Six small panes protect the stair sensors of a robot vacuum cleaner, one over each infrared emitter or receiver. Each sits in a round well of the black belly moulding. From a ledge in the well as datum, the well above is 5.0 mm across, and a hole of 3.6 mm leads 1.4 mm down to the open underside, some 13 mm above the floor. The sensor's circuit board lies 3.5 mm above the ledge, and its chip needs 2 mm of that. Neighbouring wells are 6.4 mm apart, and no light may pass from one to the other inside the robot. The pane must let infrared through, keep out dust and damp, and carries no load. At 600,000 a year it must be quick to place.

A separate pane for each chip leaves the black wall between the wells unbroken, so the emitter's light cannot travel sideways through clear plastic into the receiver.

I mould it in polycarbonate that passes infrared, with both faces polished. It is a stepped disc that is dropped in from above and glued on the ledge. The flange is 4.9 mm across and 1 mm thick, which leaves 2.5 mm under the board. The nose is 3.5 mm across in the 3.6 hole and 1.2 mm long. It nearly fills the hole, so little dust can gather under it, but stays 0.2 mm inside, safe from scratches. A small bevel helps it find the hole.

The flange has a flat, cut back 0.5 mm, where the plastic enters. What is left of the gate then cannot jam in the well.

The model, in OpenSCAD:

```openscad
// Drop window. A pane for one well: the emitter and the receiver have one each.

$fn = 96;

GATE_FLAT = 0.5;  // an edge that fits into another piece is set back so far at its gate, to clear the vestige
DROP_WELL_D = 5;
DROP_APERTURE = 3.6;

eps = 0.01;

r = DROP_WELL_D / 2 - 0.05;
nose = DROP_APERTURE / 2 - 0.05;

module window() {
    difference() {
        rotate_extrude()
            polygon([[0, -1.2], [nose - 0.3, -1.2], [nose, -0.9], [nose, 0], [r, 0], [r, 1], [0, 1]]);
        translate([r - GATE_FLAT, -r, -eps])
            cube([GATE_FLAT + 1, 2 * r, 1 + 2 * eps]);
    }
}

window();
```
